Each of three fingers on a puppet-playing robot hand has a knuckle with two crossed servos: one spreads the finger, the other bends it. This part joins them. Six are needed a year.

Datum: the spread axis at the palm plate's front face; y backward, z up, in mm.
- Both servos: case 8 x 12 x 20, shaft 4 from the upper end, one ear 3.6 long at the lower end.
- Spread servo: shaft along y at z 0, case from y 6.5 to 18.5, 8 wide in x.
- Bend servo: shaft along x at y 24, z 3, output toward +x; case 12 wide in x.
- The plate's back is at y 4. When the finger folds, its first segment leaves 16 between its sides.
- Either servo can stall at 0.15 N m, must sit without play and must come out for repair.
- The finger's leads are tied to one flank with 0.8 mm wire.
- The next finger's spread axis lies 30 to the side and 4 or 10 higher or lower; its knuckle swings too, and the two must not touch. Plus toward the little finger, the middle finger swings from -20 to 40 degrees, the ring and little fingers from -20 to 45, and the index finger, which has its own block, from -30 to 20.

Two servos must be gripped without play yet come out again. I give each a pocket that is walled all round and open at the top. Low ribs stand 0.04 mm into the case and take the torque; one screw through the ear, into a 4 mm lug below, only keeps the servo in.

The bend servo has the shorter hold. Its flank ribs lie 8.2 mm apart, so a stall presses them with 150 / 8.2 = 18 N.

The block is PLA, printed solid with its mouths down. The layers then run round both pockets, and the ribs' push doesn't peel them apart. The ear screws' pilots are drilled afterwards.

It is 15 mm wide at the bend servo, with side walls of 1.3 mm, and 12 mm at the spread servo, which leaves room for the leads and the next finger's block. Only 1.1 mm parts the pockets. The front stops 0.3 mm behind the plate, which backs it under a hard push. A 1 mm groove across the front keeps the wire tie in place.

The gap to the next block is a weak spot. With the middle finger at -20 degrees and the ring finger, 4 mm lower, at 45, a lower corner of the ring finger's front lug comes within 6.16 mm of the other block's middle plane. That block's flank is at 6 mm, so 0.16 mm is left, which print error and the servos' play can use up. The front lug's lower side edges must get a 1 mm chamfer, slope included; the gap is then 0.16 + cos 65° = 0.58 mm.

The model, in CadQuery:

```python
"""Knuckle block."""

import cadquery as cq

FIT = 0.2  # play a side in printed pockets
RUN = 0.5  # gap between two printed pieces that pass each other
RIB_FOOT, RIB_LAND, RIB_BITE = 1.2, 0.4, 0.04  # ribs round each small servo's pocket, which take up its play
MINI_W = 8
MINI_H = 12
MINI_AXIS = 4
MINI_EDGE = 1
MINI_EAR_SEAT = 2.5
MINI_EAR_PITCH = 2
MINI_BOSS_D = 7.6
MINI_LENGTH = 20  # knuckle servo
MINI_END = MINI_AXIS - MINI_LENGTH
EAR_HOLE = MINI_END - MINI_EAR_PITCH
EAR_PILOT = 1.2
EAR_PILOT_L = 5.6
HORN_FACE = 12.5
KNUCKLE_DEPTH, KNUCKLE_RISE = 24, 3  # the base joint lies behind the plate's face and above the spread axis
BLOCK_HALF, BLOCK_TOP, BLOCK_LUG, BLOCK_WALL, BLOCK_HEEL = 6, -3.5, 4, 2, 3.5  # a lug under each servo takes its ear screw
BLOCK_SIDE, BLOCK_LEAD_IN = 7.5, 0.3  # half width over the walls of the base joint's pocket
BLOCK_FRONT = HORN_FACE - MINI_H / 2 - FIT - BLOCK_WALL  # 0.3 behind the plate, which backs it under a hard push
BLOCK_BACK = KNUCKLE_DEPTH + MINI_W / 2 + FIT + BLOCK_WALL
TIE_Z = -8.5
TIE_GROOVE = 1  # across a knuckle block's front


def block(xs, ys, zs):
    """A box between two values on each axis."""
    size = [pair[1] - pair[0] for pair in (xs, ys, zs)]
    return cq.Workplane("XY").box(*size, centered=False).translate((xs[0], ys[0], zs[0]))


def pilot(plane):
    """Pilot hole for the ear screw of a small servo."""
    return (
        cq.Workplane(plane)
        .workplane(offset=MINI_EAR_SEAT)
        .moveTo(EAR_HOLE, 0)
        .circle(EAR_PILOT / 2)
        .extrude(-EAR_PILOT_L)
    )


def case_outline(play):
    """Outline of a small servo's case with play all round."""
    return (
        cq.Sketch()
        .rect(MINI_W + 2 * play, MINI_H + 2 * play)
        .vertices()
        .fillet(MINI_EDGE + play - FIT)
    )


def ribbed_pocket(plane, mouth, lead_in):
    """Room for a small servo's case. Low ribs grip it all round behind the mouth, and by its flanks at the floor."""
    floor, ring, ramp = MINI_END - FIT, mouth - lead_in, (RIB_FOOT - RIB_LAND) / 2
    flare = (
        cq.Workplane("YZ", origin=(ring, 0, 0))
        .placeSketch(
            case_outline(FIT),
            case_outline(FIT + lead_in).moved(cq.Location(cq.Vector(0, 0, lead_in))),
        )
        .loft(ruled=True)
    )
    room = (
        cq.Workplane("YZ", origin=(floor, 0, 0))
        .placeSketch(case_outline(FIT))
        .extrude(ring - floor)
        .union(flare)
    )
    rib = [(0, FIT), (-RIB_FOOT, FIT), (ramp - RIB_FOOT, -RIB_BITE), (-ramp, -RIB_BITE)]
    for across, half, starts in (("XY", MINI_W / 2, (ring, floor + RIB_FOOT)), ("XZ", MINI_H / 2, (ring,))):
        for x in starts:
            for side in (1, -1):
                room = room.cut(
                    cq.Workplane(across)
                    .polyline([(x + u, side * (half + v)) for u, v in rib])
                    .close()
                    .extrude(MINI_H, both=True)
                )
    return cq.Workplane(obj=room.val().moved(cq.Location(plane)))


half, deep = MINI_W / 2 + FIT, MINI_H / 2 + FIT
ear, parting = HORN_FACE - MINI_EAR_SEAT, KNUCKLE_DEPTH - half
low, heel, floor = MINI_END - BLOCK_LUG, KNUCKLE_RISE + MINI_END - BLOCK_LUG, KNUCKLE_RISE + MINI_END - FIT

# where the two servos lie: x toward the output end, the normal along the shaft
spread_plane = cq.Plane(origin=(0, HORN_FACE, 0), xDir=(0, 0, 1), normal=(0, -1, 0))
across = cq.Plane(origin=(0, KNUCKLE_DEPTH, KNUCKLE_RISE), xDir=(0, 0, 1), normal=(1, 0, 0))

knuckle = (
    cq.Workplane("YZ")
    .polyline([
        (BLOCK_FRONT, BLOCK_TOP),
        (BLOCK_FRONT, MINI_END + RUN),
        (HORN_FACE - deep, MINI_END + RUN),
        (ear, MINI_END - FIT),
        (ear, low),
        (parting - KNUCKLE_RISE, low),
        (parting, heel),
        (BLOCK_BACK - BLOCK_HEEL, heel),
        (BLOCK_BACK, heel + BLOCK_HEEL),
        (BLOCK_BACK, BLOCK_TOP),
    ])
    .close()
    .extrude(BLOCK_SIDE, both=True)
)
for flank in ((-BLOCK_SIDE, -BLOCK_HALF), (BLOCK_HALF, BLOCK_SIDE)):  # room for the leads, and for the next block
    knuckle = knuckle.cut(block(flank, (BLOCK_FRONT, HORN_FACE + deep), (low, BLOCK_TOP)))
    knuckle = knuckle.cut(block(flank, (BLOCK_FRONT, BLOCK_BACK), (low, floor - BLOCK_WALL / 2)))

knuckle = knuckle.cut(ribbed_pocket(spread_plane, BLOCK_TOP, BLOCK_LEAD_IN))
knuckle = knuckle.cut(ribbed_pocket(across, BLOCK_TOP - KNUCKLE_RISE, BLOCK_LEAD_IN))

# room for the ear
knuckle = knuckle.cut(block((MINI_EAR_SEAT, BLOCK_SIDE), (parting, KNUCKLE_DEPTH + half), (low, floor)))

# room for the output's boss
knuckle = knuckle.cut(cq.Workplane("XZ").circle(MINI_BOSS_D / 2 + RUN).extrude(-HORN_FACE))

# the groove's lower flank slants, so that it prints without support
groove_top = TIE_Z + TIE_GROOVE / 2
knuckle = knuckle.cut(
    cq.Workplane("YZ")
    .polyline([
        (BLOCK_FRONT, groove_top),
        (BLOCK_FRONT, groove_top - 2 * TIE_GROOVE),
        (BLOCK_FRONT + TIE_GROOVE, groove_top - TIE_GROOVE),
        (BLOCK_FRONT + TIE_GROOVE, groove_top),
    ])
    .close()
    .extrude(BLOCK_HALF, both=True)
)

knuckle = knuckle.cut(pilot(spread_plane)).cut(pilot(across))

result = knuckle
```
